Please design the catch for an incubator's glass inner door. A knob on the glass swings a flat tongue down from above, and your part holds it against the push of the door's gasket.

Measure from the steel front frame's face and from the height of the knob's axis. The latched tongue is 20 mm high, centred on the axis height, 4 mm thick, and its outer face must be held 17.9 mm from the frame. Its lower outer edge is bevelled 1.55 mm at 45°. The part's centreline is 40 mm to the side of the axis; the tongue ends 7 mm beyond it, and the outer door leaves 8 mm there.

Before the gasket is squeezed, the tongue arrives 2 mm further out and has to be drawn in. The gasket pushes it outward with 22 N. The frame has M4 threads on the centreline, 24 and 40 mm below the axis. Humid air escapes there whenever the glass opens. 3,000 a year.

A bent strip does all of this: a foot on the frame, a web standing off it, and a lip over the tongue. It is stainless 304 because of the humid air, 14 mm wide and 2.5 mm thick, made in a progressive die.

The lip's underside is 17.9 mm from the frame, which sets how far the gasket is squeezed. The web's upper face is 11 mm below the axis, so the 20 mm tongue clears it by 1 mm, and the tongue's bevel clears the 2.5 mm radius inside the bend.

The tongue comes from above and 2 mm too far out. The lip's upper end therefore flares outward at 25° for 9 mm. That rises 3.8 mm, enough to catch the tongue and draw it in.

The worst bending is at the upper screw hole, with the tongue at the flare's tip: 22 N outward × 40 mm plus 16 N downward × 20 mm, over 9.9 mm³, is 121 MPa, well within the steel. Two 4.5 mm holes in the foot match the frame's threads with a little room to adjust.

The flare's two corners stand 24 mm off the frame beside the opening, where square ones can cut a glove or a hand. They are therefore rounded to 3 mm, and the part is tumbled after the die to deburr all its edges. Where the rounding begins, the flare still rises 2.5 mm, more than the 2 mm that the tongue needs.

CAD program (build123d, mm):

```python
"""Keeper. z = 0 is the frame's face and z points out of it; y = 0 is the height of the knob's axis and y points up."""

from math import cos, radians, sin
from build123d import *

SQUEEZED = 0.8
D = 560
CH_Z = 497.5
GLASS_T = 5
GLASS_Y = 566
GLASS_FACE = GLASS_Y + GLASS_T
PIVOT_X = 262
KNOB_Y = GLASS_FACE + SQUEEZED + 2.1
KNOB_T = 4
TONGUE_W = 20
KEEPER_T = 2.5


def front(x, z, y=D):
    return Plane((x, y, z), x_dir=(-1, 0, 0), z_dir=(0, 1, 0)).location


KEEPER_SCREWS = [front(-PIVOT_X, CH_Z - v) for v in (24, 40)]


def strip(axis, start, end, t, *points, r=None):
    """A bent strip from start to end along an axis; points follow one face, and the metal lies to their left."""
    plane, way = {"x": (Plane.YZ, 1), "y": (Plane.XZ, -1), "z": (Plane.XY, 1)}[axis]
    near = [Vector(p) for p in points]
    left = [Vector(0, 0, 1).cross(b - a).normalized() for a, b in zip(near, near[1:])]
    mitres = [left[0], *[(a + b) / (1 + a.dot(b)) for a, b in zip(left, left[1:])], left[-1]]
    far = [p + m * t for p, m in zip(near, mitres)]
    with BuildPart() as part:
        with BuildSketch(plane.offset(way * start)) as edge:
            Polygon(*near, *far[::-1], align=None)
            for k in range(1, len(near) - 1):
                outer, inner = (near[k], far[k]) if left[k - 1].cross(left[k]).Z > 0 else (far[k], near[k])
                for corner, radius in ((outer, (r or t) + t), (inner, r or t)):
                    fillet(edge.vertices().sort_by_distance(corner)[0], radius)
        extrude(amount=end - start, dir=plane.z_dir * way)
    return part.part


def holes(places, d, depth=4):
    with Locations(*places):
        Hole(d / 2, depth)


web, lip, flare = -TONGUE_W / 2 - 1, KNOB_Y + KNOB_T - D, radians(25)
with BuildPart() as keeper:
    add(strip("x", -7, 7, KEEPER_T, (-48, 0), (web, 0), (web, lip), (8, lip), (8 + 9 * cos(flare), lip + 9 * sin(flare))))
    holes([Pos(0, p.position.Z - CH_Z) for p in KEEPER_SCREWS], 4.5)
    fillet(keeper.edges().group_by(Axis.Y)[-2], 3)  # the flare's free corners, which hands pass; deburr all edges

result = keeper.part
```
